On a storage bed's lid, a thin padding lies between the plywood deck and the top cloth, so that the mattress doesn't feel panel joints and screw heads. We make it in four equal pieces; please design one. At four per bed that is 1,600 a year.

From the centre of the lid, a quarter of the deck reaches 694 mm across and 944 mm along, with an outer corner of 122 mm radius. The deck has vents of 24 mm, and their air must get through to the mattress. At the head end, a steel spacer of 12 mm diameter rises through the padding in each of the two quarters, 250 mm across and 663.6 mm along from the centre. Cloth is glued on top. Thickness adds to the height of the bed, so keep it small. A knee may press on it with 1400 N through the mattress.

Open-cell foam lets the air from the vents spread sideways and up, so the padding needs no vents of its own. I use 5 mm, a stock thickness: enough to cover a joint or a countersunk screw, and little height lost. It isn't there to carry the knee, which presses it flat against the deck.

The outline is the quarter itself, 694 x 944 mm with the 122 mm corner, so the foam ends flush with the deck. One hole of 14 mm clears the spacer by 1 mm all round.

The foam has no right or wrong side. Turned over, the same piece fits the opposite hand, and one steel-rule die cuts all four quarters. The foot end's two holes then stay empty under the cloth, which does no harm. The pieces are glued to the deck.

CAD program (FreeCAD, mm):

```python
"""Lid foam. A quarter of the padding."""

import FreeCAD as App
import Part
from FreeCAD import Vector

WIDTH = 1400
LENGTH = 1900
CORNER_R = 128
CLOTH = 1
FOAM = 5
CORE = CLOTH + FOAM  # inset of the walls and of the lid frame
TUBE_W = 30
BAYS = 7
RAIL = CORE + TUBE_W / 2
BAR_PITCH = (LENGTH - 2 * RAIL) / BAYS
BAR_Y = [(k + 0.5) * BAR_PITCH for k in (1, 2)]  # arm bars at the head, crossbars at the foot
HOOP_X = 250
SPACER_CLEAR = 14
HOOP_AT = (HOOP_X, BAR_Y[1])

foam = Part.makeBox(WIDTH / 2 - CORE, LENGTH / 2 - CORE, FOAM, Vector(0, 0, -FOAM / 2))
corner = max(foam.Edges, key=lambda e: e.CenterOfMass.x + e.CenterOfMass.y)
foam = foam.makeFillet(CORNER_R - CORE, [corner])
foam = foam.cut(Part.makeCylinder(SPACER_CLEAR / 2, 2 * FOAM, Vector(*HOOP_AT, -FOAM)))

result = foam
Part.show(result)
```
